A cabinet's back comes as two thin steel panels, side by side, that the owner joins into one before fitting. Please design the upright that joins them down the middle.

From the cabinet's centre line and mid-height, each panel has four 4 mm holes, 8 mm out from the centre line, at 250 and 750 mm up and down. The panels lie flat on the upright's rear face, with a 1 mm gap between them that it should cover.

The joined back is then offered up from behind, and the upright enters between two rails 1595 mm apart. Those rails may be a millimetre or so out. The floor has a 29 mm wide notch for it, and shelves can come to 18 mm in front of the panels. No shelf bears on it. It's an indoor piece, 1,000 a year.

Two rows of screws 16 mm apart need a flat face with some edge beyond them, and thin panels need something stiff behind their joint. A 25 × 15 × 1 mm S235 tube gives both. It passes the 29 mm notch with 2 mm at each side and stays 3 mm clear of the shelves.

I saw it to 1591 mm. That leaves 2 mm at each end, so the joined back still goes in if the rails are slightly close.

Eight 2.7 mm pilot holes, drilled in a jig through the rear wall only, take ST3.5 tapping screws. The panels' 4 mm holes fit these closely, so the two halves behave as one sheet. The tube has no fixing to the rails, because the panels hold it. It is powder coated by itself.

CAD program (FreeCAD, mm):

```python
"""Centre upright."""

import FreeCAD as App
import Part
from FreeCAD import Vector

BOTH = (-1, 1)
HEIGHT = 1860
TOP_H = 15
RAIL = 40
STILE_T = 15
UPRIGHT_W = 25
LEG_H = 170
WALL = 1  # of the tube
CUT_SHORT = 1
Z_TOP = HEIGHT - TOP_H
Z_SILL = LEG_H + RAIL
Z_HEAD = Z_TOP - RAIL
OPENING = Z_HEAD - Z_SILL
PAN_PILOT = 2.7
BACK_SEAM = 8
BACK_ROWS = (-750, -250, 250, 750)


def rounded_bar(w, h, length, radius):
    bar = Part.makeBox(w, h, length, Vector(-w / 2, -h / 2, -length / 2))
    upright = [e for e in bar.Edges if abs(e.tangentAt(e.FirstParameter).z) > 0.9]
    return bar.makeFillet(radius, upright)


def tube(w, h, length):
    outer = rounded_bar(w, h, length, 2 * WALL)
    inner = rounded_bar(w - 2 * WALL, h - 2 * WALL, length, WALL)
    return outer.cut(inner)


pilots = [
    Part.makeCylinder(
        PAN_PILOT / 2, WALL, Vector(s * BACK_SEAM, STILE_T / 2, z), Vector(0, -1, 0)
    )
    for s in BOTH
    for z in BACK_ROWS
]

result = tube(UPRIGHT_W, STILE_T, OPENING - 4 * CUT_SHORT).cut(pilots)
Part.show(result)
```
